An oil dashpot delays the overcurrent trip of a circuit breaker. This part is its cylinder, which hangs under a plate. Depths are from the plate's underside.

- Plate: 3 mm thick, with a 30.5 mm hole. The dashpot's cover passes through from above, and cover and cylinder clamp the plate between them.
- Cover: thread M30 x 1.5 down to 10 mm, then a 25.9 mm spigot down to 21 mm. An O-ring of 2 mm cord, about 26.8 mm outside, sits on it at 17.3 mm.
- Piston: 25.92 mm diameter, from 42 to 50 mm deep at rest; it rises 5 mm, pulled by a 10 mm rod that passes through the cover. Oil leaking round it shortens the delay, so the fit matters.
- Oil must reach a 4.5 mm passage in the middle of the piston's underside freely.
- Load: up to 234 N on the piston, upward, in a short circuit.
- Filled with silicone oil for years, without leaking.
- Quantity: 1800 a year.

An orifice in the piston sets the delay, and oil that leaks round the piston shortens it, so the bore comes first. At 26 mm it leaves 0.04 mm all round. A bore only 0.02 mm larger would nearly double that leak, because leakage grows with the cube of the gap. Free-cutting brass C360 turns to that size cleanly and doesn't rust, so no coating has to be allowed for.

The cup is turned from solid bar with a closed 4 mm floor, so the O-ring is its only seal. The floor lies 3 mm below the piston, which leaves the oil a wider way in than the 4.5 mm passage itself.

The mouth has the M30 x 1.5 thread. Below it a cone narrows from 28.4 mm to the bore, so the 26.8 mm O-ring is squeezed in gradually and not cut. The outside is 38 mm, which gives the rim a seat round the plate's 30.5 mm hole. Pressure is slight: the oil above the piston bears on the bore's area less the rod's, 531 - 79 = 452 mm², and 234 N / 452 mm² = 0.52 MPa.

The model, in CadQuery:

```python
"""Dashpot cup."""

import cadquery as cq

DASHPOT_THREAD = (30, 1.5)
DASHPOT_BORE = 26
CUP_LEAD = (1.2, 2.5)
CUP_MOUTH = -13
CUP_RECESS = 2
PISTON_FACE = -42
PISTON_T = 8
CUP_FLOOR = PISTON_FACE - PISTON_T - 3

mouth, bore, floor, (flare, lead) = DASHPOT_THREAD[0] / 2, DASHPOT_BORE / 2, CUP_FLOOR, CUP_LEAD

result = (
    cq.Workplane("XZ")
    .polyline([
        (0, floor - 4), (18, floor - 4), (19, floor - 3), (19, 0),
        (mouth + 0.25, 0), (mouth + 0.25, -CUP_RECESS), (mouth, -CUP_RECESS),
        (mouth, CUP_MOUTH), (bore + flare, CUP_MOUTH), (bore, CUP_MOUTH - lead),
        (bore, floor), (0, floor),
    ])
    .close()
    .revolve(360, (0, 0, 0), (0, 1, 0))
)
```
